On a ceiling-rail trolley, this arm presses a small measuring wheel up against the rail's underside with about 15 N and follows 2 mm of unevenness; 40 are needed a year. Measured from its pivot, a 10 mm shoulder screw with 14 mm between its washer and its head, in a bush of 14 mm outside and 10 mm long, the wheel's encoder sits level and 67 mm behind, with a 38 mm body, a 20 mm pilot, three M3 threads on a 28 mm circle and a 6 mm shaft that stands 20 mm out of its face, 12 mm of which the wheel's hub must grip on the arm's other side. A coil spring, 10 mm across and 26 mm long as fitted, pushes forwards with 31 N at 39 mm above the pivot, from a 4 mm deep pocket in a fixed face 29 mm behind it.

Spring and wheel pull on one bell crank: 31 × 39 / 67 = 18 N, less just under 2 N for the weight of encoder, wheel and arm, leaves 16 N, close to the 15 N asked for. A finger rises from the pivot to meet the spring. Its rear face lies 11 mm behind the pivot, so with a 4 mm pocket in each face the spring gets its 26 mm and can't jump out.

I mill the arm from 6061, 13.5 mm thick, so that it keeps 0.5 mm of end play on the shoulder screw, the pivot bush is housed over its full length and the wheel doesn't tilt. That thickness would use up most of the encoder's shaft. So the encoder sinks into a 39 mm recess that leaves a 4 mm web, and 16 mm of shaft stands out beyond it.

The end round the encoder is 48 mm across, which leaves 4.5 mm round the recess, and the arm between is 24 mm deep. The spring's pocket is drilled in a jig.

CAD program (CadQuery, mm):

```python
"""Encoder plate. An arm that swings on its pivot; a spring pushes its finger, and so lifts the measuring wheel against the rail.

x runs across the rail from its middle, y forwards, z up from the rail's underside; the pivot's axis lies at y = -9, z = -16.
"""

import cadquery as cq

SIDE_X = (46, 62)
LUG_Z = (16, 30)
CHEEK_X = (SIDE_X[1] + 2.25, SIDE_X[1] + 15.75)
PIVOT = (9, -16)
CHEEK_MID = sum(CHEEK_X) / 2
ENCODER_WHEEL_D = 32
ENCODER_WEB = 4
ENCODER, ENCODER_PIVOT = (-76, -ENCODER_WHEEL_D / 2), (-PIVOT[0], PIVOT[1])
FINGER_Y = (-20, -4)
ENCODER_SPRING_Z = sum(LUG_Z) / 2
POCKET_DEPTH = 4
ENCODER_SPRING_D = 10
CLEAR = {3: 3.4, 4: 4.5, 5: 5.5, 6: 6.6, 8: 9, 10: 11}
LEAD_IN = 0.5

(y, z), (back, front), thick, half = ENCODER, FINGER_Y, CHEEK_X[1] - CHEEK_X[0], 24
edge = [(y - half, z + half), (y - half, z - half), (y + half, z - half), (-36, z - 12), (3, z - 12), (3, z + 10), (front, z + 20), (front, LUG_Z[1]), (back, LUG_Z[1]), (back, z + 12), (-36, z + 12), (y + half, z + half)]
radii = (20, 20, 20, 10, 10, 10, 10, 4, 0, 8, 10, 20)

plate = cq.Workplane("YZ", origin=(CHEEK_X[0], 0, 0)).polyline(edge).close().extrude(thick)
for corner, radius in zip(edge, radii):
    if radius:
        plate = plate.edges(cq.selectors.NearestToPointSelector((CHEEK_MID, *corner))).fillet(radius)

# encoder recess and its screws
plate = (
    plate.copyWorkplane(cq.Workplane("YZ", origin=(CHEEK_X[1], y, z)))
    .pushPoints([(0, 0)])
    .cboreHole(20, 39, thick - ENCODER_WEB)
    .polarArray(28 / 2, 90, 360, 3)
    .hole(CLEAR[3])
)

# bush 10 x 14
plate = (
    plate.copyWorkplane(cq.Workplane("ZY", origin=(CHEEK_X[0], *ENCODER_PIVOT)))
    .pushPoints([(0, 0)])
    .cskHole(14, 14 + 2 * LEAD_IN, 90)
)

# spring pocket
plate = (
    plate.copyWorkplane(cq.Workplane("XZ", origin=(CHEEK_MID, back, ENCODER_SPRING_Z)))
    .pushPoints([(0, 0)])
    .hole(ENCODER_SPRING_D + 0.5, POCKET_DEPTH)
)

result = plate
```
